The clear front door of an airtight cabinet closes on a rim 304.8 mm wide and 457.2 high and presses a 12.7 mm wide gasket frame on it with about 190 N in all; 1,000 are made a year. Hinge and latch keepers fix its outer face 12.4 mm in front of the rim, and there the gasket, a soft sponge 6.35 mm thick that follows the door where it bows, must be closed to 4.4 mm. From the rim's middle and underside, the hinge is held by M2.5 × 6 screws through a 1 mm leaf at x = 128, eighteen of them every 25 mm from z = 10.75; three keepers, 1.5 thick, by pairs of M3 × 8 screws 10.5 apart at x = -146.4, centred on z = 76.2, 228.6 and 381, each pulled with up to 145 N; and a cemented handle by M2.5 screws from inside at x = -114, z = 204.6 and 252.6.

The gasket gap decides this part. From 12.4 mm to the outer face and 4.4 mm of gasket, 8 mm is left for the door. Cast acrylic sold as 9.5 mm varies by more than a millimetre, so the border is routed to 8 mm measured from the outer face, and every sheet leaves the same gap at hinge and keepers. Between them the gasket's push bows the door: midway along top and bottom the sponge is closed only to about 5.3 mm, a squeeze of 16 % against 26 to 30 % at the sides, where the hinge's play takes a little. It still bears on the rim there, but this is where the seal is weakest. The step left at the border's inner edge, 1.5 mm high in 9.5 mm sheet, locates the gasket and backs it against sliding. Sheet at the thin end, 8.15 mm, would leave only 0.15 mm, too little for either, so sheet for doors must be measured and taken from 9 mm up, which leaves a step of at least 1 mm.

Acrylic keeps the front clear. The door is 303.8 mm wide, half a millimetre inside the rim on each side, with upper corners of 10 mm radius.

Hinge holes are blind, with flat bottoms 6.5 mm deep. The lowest falls in the thinned border and still has 1.5 mm of floor. The keeper holes are tapped right through for 6.5 mm of thread, since the gasket covers them behind. The handle's cement closes the other two.

The model, in CadQuery:

```python
"""Door. The gasket's seat is a rebate; its shoulder locates the gasket and backs it where the hinge side wipes.

x runs from the rim's middle and y up from its underside (the brief's z); z runs from the door's inner face out to its outer face at 9.5.
"""

import cadquery as cq

HEIGHT, WIDTH, WALL = 457.2, 304.8, 9.5
CORNER_R = 10  # upper corners
DOOR_W = WIDTH - 1
GASKET_W = 12.7
GASKET_R = 1
SEAT_T = 8  # the border is routed to this from the outer face, so that sheet of 9 to 10.85 leaves the same gap at hinge and keepers
HANDLE_X = -114
HANDLE_SCREWS = (-24, 24)
SHEET_T = 1  # hinge leaf
KNUCKLE = 12.7
KNUCKLES = 35
HINGE_L, HINGE_FOOT = KNUCKLE * KNUCKLES, 1
HINGE_Z = HINGE_FOOT + HINGE_L / 2
PIN_D = 3
PIN_PLAY = 0.2
BORE_R = (PIN_D + PIN_PLAY) / 2
PIN_X = WIDTH / 2 + SHEET_T + BORE_R
LEAF_SCREW = 27
LEAF_PITCH = 25
LEAF_HOLES = 18
LEAF_SCREWS = [LEAF_PITCH * (i - (LEAF_HOLES - 1) / 2) for i in range(LEAF_HOLES)]
LATCH_PITCH = 152.4
LATCH_ZS = [HEIGHT / 2 + LATCH_PITCH * i for i in (1, 0, -1)]
KEEPER_X = -146.4
KEEPER_PITCH = 10.5
M25, M25_CORE, M25_CLEAR = 2.5, 2.05, 2.9
M3 = 3
FACE_HOLE = (5.75, 6.5)
DOOR_HINGE_HOLES = [(PIN_X - LEAF_SCREW, HINGE_Z + z) for z in LEAF_SCREWS]
DOOR_KEEPER_HOLES = [(KEEPER_X, z + s * KEEPER_PITCH / 2) for z in LATCH_ZS for s in (-1, 1)]
DOOR_HANDLE_HOLES = [(HANDLE_X, HEIGHT / 2 + z) for z in HANDLE_SCREWS]

thread, drill = FACE_HOLE

middle = (
    cq.Workplane("XY", origin=(0, HEIGHT / 2, 0))
    .box(DOOR_W - 2 * GASKET_W, HEIGHT - 2 * GASKET_W, WALL - SEAT_T, centered=(True, True, False))
    .edges("|Z")
    .fillet(GASKET_R)
)

door = (
    cq.Workplane("XY", origin=(0, 0, WALL - SEAT_T))
    .box(DOOR_W, HEIGHT, SEAT_T, centered=(True, False, False))
    .edges("|Z and >Y")
    .fillet(CORNER_R)
    .union(middle)
)

door = (
    door.faces(">Z")
    .workplane(origin=(0, 0, WALL))
    .pushPoints(DOOR_HINGE_HOLES)
    .cboreHole(M25_CORE, M25, thread, drill)
    .pushPoints(DOOR_KEEPER_HOLES)  # tapped through, closed by the gasket
    .hole(M3)
    .pushPoints(DOOR_HANDLE_HOLES)  # closed by the handle's cement
    .hole(M25_CLEAR)
)

result = door
```
